The high-vacuum pump of a sputtering chamber hangs, with its gate valve, from a short neck under the chamber. This part ends the neck and seals to the valve.

The valve's upper face is the datum.

- Valve: 6 inch ASA pattern, 279.4 mm across, with eight M20 threads, 22 mm deep, on a 241.3 mm circle. The holes straddle the centre lines. The valve's face carries the O-ring.
- Neck: 304 tube, 203.2 mm outside with a 3 mm wall. Its lower end is 10 mm above the datum.
- The bolts are M20 × 40, put in from above.
- The pumping path may not be narrowed.
- Valve and pump weigh 48 kg and hang freely when the chamber is vented. Under vacuum the air presses them upwards.
- Pressure inside: 1 × 10⁻⁶ mbar or lower. No gas may be trapped at the joint with the neck.
- Yearly number: 20.

The valve brings the O-ring and its groove, so this side needs only a flat, smooth face. I turn the ring from 304, which welds to the neck, and then drill it.

A socket of 203.4 mm in the upper side takes the tube down to a ledge 10 mm above the face. The tube sits 12 mm deep and is held square for welding. The bore below is 197.2 mm, the same as the tube's, so the pumping path keeps its width. The seam can be welded from inside, which closes the socket's gap off from the vacuum.

Eight 22 mm holes give the M20 bolts 1 mm of play all round. The ring is 22 mm thick, so a 40 mm bolt goes 18 mm into the valve. The hanging weight is small for them: 48 kg × 9.81 / 8 = 59 N each.

CAD program (FreeCAD, mm):

```python
"""Pump flange."""

import math
import FreeCAD as App
import Part
from FreeCAD import Vector

ASA_D, ASA_T, ASA_CIRCLE, NECK_D, NECK_WALL = 279.4, 22, 241.3, 203.2, 3  # 6 inch ASA


def polar(radius, angle):
    return radius * math.cos(math.radians(angle)), radius * math.sin(math.radians(angle))


def ring_of(count, circle, start=0):
    return [polar(circle / 2, start + 360 * k / count) for k in range(count)]


def disc(d, z0, z1, at=(0, 0)):
    return Part.makeCylinder(d / 2, z1 - z0, Vector(at[0], at[1], z0))


ASA_HOLES = ring_of(8, ASA_CIRCLE, 22.5)

flange = disc(ASA_D, 0, ASA_T)
flange = flange.cut(disc(NECK_D - 2 * NECK_WALL, 0, ASA_T))
flange = flange.cut(disc(NECK_D + 0.2, 10, ASA_T))
flange = flange.cut([disc(22, 0, ASA_T, at) for at in ASA_HOLES])

result = flange
Part.show(result)
```
